This part closes a collet by sliding forward over its tapered head, hundreds of times a shift. All heights are from the chuck's mounting face, with the collet open.

At the rear, a ring piston drives it. The piston offers an M32 x 1 internal thread from 18.5 to 23, a 33 mm bore for a 30 x 1.5 O-ring up to a shoulder at 25.5, then a 36 mm pocket to 27. A fixed 24.85 mm hub reaches up inside to 27 and seals in a 25 mm bore at 24. The chuck's neck guides the part in a 29.000 mm ground bore from 38 to 70.5, with an O-ring at 66. A cap with a 29.3 mm bore ends at 76.

The collet has a 19 mm shank and a 10° half angle, and needs a 24 mm mouth at 78. Stroke is 2.5 mm, thrust 1,840 N at most. Play in the guide may add 0.01 mm of run-out at the mouth. Oiled air inside, coolant at the front; 800 a year.

The taper rubs under load at each cycle, and the outside must slide with almost no play. That calls for 100Cr6, turned from bar, induction hardened to 60 HRC ahead of the tail and ground in the bore, the taper and outside. The threaded tail stays soft, so it is not brittle.

The guide is 28.994 mm: 0.006 mm of play, or 2 × (0.003 + 0.006 × 10 / 32.5) = 0.0097 mm of run-out at the lip, fully forward. The taper narrows from 24 mm at the mouth to the 19.02 mm shank bore at height 63.9. A bore of exactly the shank's size would leave a full-size collet no play, and it could bind as the sleeve slides. The 19.02 mm bore gives 0.02 mm of play; the taper still centres the collet's head.

A collar of 35.97 mm, 1.5 mm thick, sits on the piston's shoulder and takes the closing thrust, so the M32 x 1 thread only pulls the sleeve back. The static O-ring lies on a 30.5 mm neck between thread and collar.

The thrust passes through the thin wall at the grinding relief, over the hub's bore: π/4 × (28.39² − 25²) = 142 mm², so 1,840 N gives 13 MPa. The rim is rounded 1 mm to lead the sleeve through its seal.

The model, in CadQuery:

```python
"""Sleeve. The hardened seat that closes the collet."""

import math
import cadquery as cq

EDGE = 0.5  # chamfer of outer edges and pilots
BREAK = 0.3  # chamfer of holes and small edges
LEAD, LEAD_LENGTH = 0.5, 1.2  # lead-in that a seal passes, radial and axial
RELIEF, RELIEF_WIDTH = 0.3, 1.1  # grinding relief at a shoulder
COLLET_SHANK, COLLET_ANGLE = 19, 10
SHANK_BORE = COLLET_SHANK + 0.02  # play, so that the sleeve slides freely along a full-size shank
SLEEVE_D, SLEEVE_TOP, MOUTH_D = 29, 78, 24
RIM_ROUND, MOUTH_ROUND = 1, 0.6  # the rim's outer blend also leads the sleeve through its seal
THROAT = SLEEVE_TOP - (MOUTH_D - SHANK_BORE) / 2 / math.tan(math.radians(COLLET_ANGLE))
SLEEVE_PLAY = 0.006
FLOOR = 18.5
CEILING = 30
STROKE = 2.5
PISTON_TOP = CEILING - STROKE
PILOT_PLAY = 0.03
AIR_STEP = 0.5
HUB_D = 25
HUB_TOP = 27
TAIL_THREAD, TAIL_PITCH, TAIL_THREAD_TOP = 32, 1, 23  # sleeve into piston
TAIL_END, TAIL_BORE_TOP = FLOOR + AIR_STEP, HUB_TOP + 2
COLLAR_D, COLLAR_BOTTOM = 36, 25.5  # the piston pushes on the sleeve's collar
COLLAR_TOP = PISTON_TOP - AIR_STEP
TAIL_SEAL_SEAT = 30.5


def half_section(*points):
    """The half section of a round piece, from its corners as (diameter, height)."""
    return cq.Workplane("XZ").polyline([(d / 2, z) for d, z in points]).close()


def band(d0, d1, z0, width):
    """The half section of a groove or a plain ring."""
    return half_section((d0, z0), (d1, z0), (d1, z0 + width), (d0, z0 + width))


guide, collar = SLEEVE_D - SLEEVE_PLAY, COLLAR_D - PILOT_PLAY

# Threaded tail, seat of the static seal, collar and guide
sleeve = half_section(
    (0, TAIL_END), (TAIL_THREAD - 1.4 * TAIL_PITCH, TAIL_END), (TAIL_THREAD, TAIL_END + 0.7 * TAIL_PITCH), (TAIL_THREAD, TAIL_THREAD_TOP),
    (TAIL_SEAL_SEAT, TAIL_THREAD_TOP), (TAIL_SEAL_SEAT, COLLAR_BOTTOM), (collar - 2 * BREAK, COLLAR_BOTTOM), (collar, COLLAR_BOTTOM + BREAK),
    (collar, COLLAR_TOP), (guide, COLLAR_TOP), (guide, SLEEVE_TOP), (0, SLEEVE_TOP),
).revolve(360, (0, 0, 0), (0, 1, 0))
sleeve = sleeve.cut(band(guide - 2 * RELIEF, COLLAR_D, COLLAR_TOP, RELIEF_WIDTH).revolve(360, (0, 0, 0), (0, 1, 0)))

# Bore for the hub, guide for the collet's shank, and the taper
bore = half_section(
    (0, TAIL_END), (HUB_D + 2 * LEAD, TAIL_END), (HUB_D, TAIL_END + LEAD_LENGTH), (HUB_D, TAIL_BORE_TOP), (SHANK_BORE + 2 * EDGE, TAIL_BORE_TOP),
    (SHANK_BORE, TAIL_BORE_TOP + EDGE), (SHANK_BORE, THROAT), (MOUTH_D, SLEEVE_TOP), (0, SLEEVE_TOP),
).revolve(360, (0, 0, 0), (0, 1, 0))
sleeve = sleeve.cut(bore)

# Rounded rim
sleeve = sleeve.faces(">Z").edges(cq.selectors.RadiusNthSelector(-1)).fillet(RIM_ROUND)
sleeve = sleeve.faces(">Z").edges(cq.selectors.RadiusNthSelector(0)).fillet(MOUTH_ROUND)

result = sleeve
```
